- The top of an outrunner motor's rotor: it joins shaft, propeller and magnet ring.
- Datum: the motor's mounting face, heights upward on the shaft's axis.
- Shaft: 6.03 mm across where this part is pressed on, above a collar whose top is at 22.5 mm. The propeller is clamped down at 28.5 mm.
- Steel ring: 37.5 mm outside, 34.5 mm bore, upper end at 25.2 mm.
- Fourteen magnets inside the ring, each a 20° arc, with their tops at 23.2 mm. They must stand evenly while their glue sets.
- Fixed stator: core 31 mm across up to 23 mm; coils within 14.6 mm radius up to 24.8 mm. It needs cooling air.
- 0.64 N m peak, 13,500 rpm.
- 40,000 a year.

Bore, propeller seat and ring seat must run true to each other at 13,500 rpm, so I turn all three in one chucking from 7075 bar. Milling then adds the openings and the magnet spacers.

The 6 mm bore is a 0.03 mm press on the shaft, and its boss stands on the collar. The ring goes on a spigot of 34.54 mm, a 0.04 mm press.

The spigot's lower 2 mm is a comb of fourteen teeth. Each gap leaves 0.05 mm beside a magnet's flank, so the magnets space themselves while the glue sets.

Six spokes, 3 mm wide, leave windows for air over the coils. At peak torque each takes 0.64 / 0.0085 / 6 ≈ 12.5 N, which bends it to under 30 MPa at its thin outer end. They taper from 2.5 mm at the hub to about 1 mm at the rim. The underside is at 25.4 mm, 0.6 mm above the coils.

The model, in CadQuery:

```python
"""Bell. The spigot ends in a comb, whose teeth space the magnets while their glue sets."""

import math
import cadquery as cq

BEARING_BORE = 6
BEARING_W = 4
BEARING_ZS = (3.5, 17.5)
TUBE_TOP = BEARING_ZS[1] + BEARING_W
POLES = 14
MAGNET_ARC = 20
MAGNET_PLAY = 0.05
BELL_D = 37.5
RING_BORE = 34.5
RING_Z = 6.6
RING_H = 18.6
RING_TOP = RING_Z + RING_H
SPIGOT_H, COMB_H, SPIGOT_BORE, RIM_TOP, RIM_BORE, BELL_UNDER = 2, 2, 32, 26.4, 31, 25.4
SPIGOT_D, MAGNET_TOP = RING_BORE + 0.04, RING_TOP - SPIGOT_H  # pressed into the flux ring
COMB_Z = MAGNET_TOP - COMB_H
BOSS_D, PROP_SEAT_D, PROP_SEAT = 10, 15, 28.5
SPOKES, SPOKE_W, WINDOW_RADII, WINDOW_R = 6, 3, (8.5, 15.2), 1.7
COLLAR_H = 1
BELL_Z = TUBE_TOP + COLLAR_H


def turned(x, y, angle):
    """The point (x, y) turned about the origin."""
    c, s = math.cos(math.radians(angle)), math.sin(math.radians(angle))
    return x * c - y * s, x * s + y * c


def bell_window():
    """The window on +x, between two spokes."""
    inner, outer = WINDOW_RADII
    (xi, yi), (xo, yo) = [
        turned(math.sqrt(radius**2 - (SPOKE_W / 2) ** 2), -SPOKE_W / 2, 180 / SPOKES) for radius in WINDOW_RADII
    ]
    return (
        cq.Workplane("XY")
        .moveTo(xi, -yi)
        .lineTo(xo, -yo)
        .threePointArc((outer, 0), (xo, yo))
        .lineTo(xi, yi)
        .threePointArc((inner, 0), (xi, -yi))
        .close()
        .extrude(PROP_SEAT)
        .edges("|Z")
        .fillet(WINDOW_R)
    )


BELL_TOP_FACE = [(PROP_SEAT_D / 2, PROP_SEAT), (PROP_SEAT_D / 2 + 0.5, PROP_SEAT - 0.5), (RIM_BORE / 2, RIM_TOP), (BELL_D / 2 - 0.5, RIM_TOP), (BELL_D / 2, RIM_TOP - 0.5)]


def magnet_seat():
    """A gap in the bell's comb, on +x. Its flanks stand clear of the magnet's sides, and it runs out past the spigot both ways."""
    flank = [turned(radius, MAGNET_PLAY, MAGNET_ARC / 2) for radius in (SPIGOT_BORE / 2 - 2, SPIGOT_D / 2 + 2)]
    points = [(x, -y) for x, y in flank] + [(x, y) for x, y in reversed(flank)]
    return cq.Workplane("XY", origin=(0, 0, COMB_Z)).polyline(points).close().extrude(COMB_H)


bore = BEARING_BORE / 2
bell = (
    cq.Workplane("XZ")
    .polyline([
        (bore, PROP_SEAT), *BELL_TOP_FACE, (BELL_D / 2, RING_TOP), (SPIGOT_D / 2, RING_TOP), (SPIGOT_D / 2, COMB_Z), (SPIGOT_BORE / 2, COMB_Z),
        (SPIGOT_BORE / 2, BELL_UNDER), (BOSS_D / 2, BELL_UNDER), (BOSS_D / 2, BELL_Z), (bore + 0.3, BELL_Z), (bore, BELL_Z + 0.3)])
    .close()
    .revolve(360, (0, 0, 0), (0, 1, 0))
)

window = bell_window()
for i in range(SPOKES):
    bell = bell.cut(window.rotate((0, 0, 0), (0, 0, 1), i * 360 / SPOKES))

seat = magnet_seat()
for i in range(POLES):
    bell = bell.cut(seat.rotate((0, 0, 0), (0, 0, 1), i * 360 / POLES))

result = bell
```
